In a milling head that dips into a ring, an idler gear passes the torque to the cutter. It turns on a fixed pin, which is to be designed. Positions are along its axis, from the cutter's middle plane.

- Bearings: two taper roller bearings 32310, bore 50, already in the gear. Their inner rings are held between 83 and 183. A ground shim, 1.9 nominal, must set their preload.
- Case: outer wall from 197 to 250; inside, a boss 90 across with its face at 83. Both can be bored to suit. Behind the boss the cutter's pocket begins at 37, and must stay shut off from the oil.
- Load: 48 kN from each of two gears on nearly opposite sides, with their separating forces about 100 kN, at 133.
- The gear goes in first, the pin afterwards from outside.
- Nothing may stand out beyond 250, and no oil may leak.
- Six a year.

With 100 kN in the middle of the gear, a pin held only in the outer wall would see 100 kN x 50 mm / 12,270 mm³ = 407 MPa where its 50 mm part begins. So it is held at both ends: its tip goes 33 deep into the boss and stops at 50, which keeps the pocket's wall closed. Each bearing then takes half, and the worst bending is about 45 kN x 51 mm / 12,270 mm³ = 190 MPa. I turn it from 42CrMo4 bar.

The diameters grow outward, 50, 64 and 108, so it is pushed in from outside through the bearings. The step to 64, at 183, presses the inner rings together against the boss. The flange rests on the shim, so grinding the shim sets the preload. With a tight seat of 50.02, the 50 mm part would be 0.02 over the bearings' bore: it would have to be forced through the inner rings, and its friction would press them on their rollers whatever the shim's thickness. So that part is a sliding fit, 50 g6 (49.975 to 49.991), drawn at 49.983; the inner rings stand still under the load and need no tight seat. The boss is bored 50 H7, so that the tip slides there too.

The flange is 16 thick, closes the bore with sealant, and lies flush at 250. Its three M8 screws are sunk 8 mm, as deep as their heads are high. Lying flush, the pin leaves nothing to grip when it must come out again for the shim to be ground. So an M12 thread, 25 deep, in the middle of its outer end takes a puller.

The part in CadQuery (millimetres):

```python
"""Idler pin."""

import cadquery as cq

CLEAR = {4: 4.5, 5: 5.5, 6: 6.6, 8: 9, 10: 11, 12: 13.5, 16: 17.5, 20: 22, 24: 26, 30: 33}  # ISO 273
CAP_HEAD = {4: (7, 3), 5: (8.5, 4), 6: (10, 5), 8: (13, 6), 10: (16, 8), 12: (18, 10), 16: (24, 14), 20: (30, 17), 24: (36, 19), 30: (45, 22)}  # ISO 4762: head, key
LEAD_IN = 1
SLIDING = 0.017  # 50 g6, 49.975 to 49.991, drawn at its middle
TAPER = {30208: (40, 80, 19.75, 18, 16, 0.42), 30210: (50, 90, 21.75, 20, 17, 0.54), 30212: (60, 110, 23.75, 22, 19, 0.9), 30216: (80, 140, 28.25, 26, 22, 1.6), 30220: (100, 180, 37, 34, 29, 3.7),
         30313: (65, 140, 36, 33, 28, 2.4), 32310: (50, 110, 42.25, 40, 33, 1.9)}
PLAY = 0.05
NOSE_Y = 250
CAP_FLANGE = 16
PULLER = (12, 25)  # M12 thread, drawn at its outside diameter; its depth
IDLER_SPAN, IDLER_PIN, IDLER_TIP = (83, 183), (64, 110), 50  # the bores for the pin's body and flange; its inner end


def rod(d, span):
    """A cylinder over the span of the z axis."""
    return cq.Workplane("XY", origin=(0, 0, span[0])).circle(d / 2).extrude(span[1] - span[0])


seat = rod(TAPER[32310][0] - SLIDING, (IDLER_TIP, IDLER_SPAN[1])).edges("<Z").chamfer(LEAD_IN)
body = rod(IDLER_PIN[0] - PLAY, (IDLER_SPAN[1], NOSE_Y - CAP_FLANGE)).edges("<Z").chamfer(LEAD_IN)
flange = rod(IDLER_PIN[1] - 2, (NOSE_Y - CAP_FLANGE, NOSE_Y)).edges("<Z or >Z").chamfer(LEAD_IN)

pin = (
    seat.union(body)
    .union(flange)
    .copyWorkplane(cq.Workplane("XY", origin=(0, 0, NOSE_Y)))
    .polarArray(88 / 2, 0, 360, 3)
    .cboreHole(CLEAR[8], CAP_HEAD[8][0] + 2, CAP_FLANGE / 2)
    .cut(rod(PULLER[0], (NOSE_Y - PULLER[1], NOSE_Y)))
)

result = pin
```
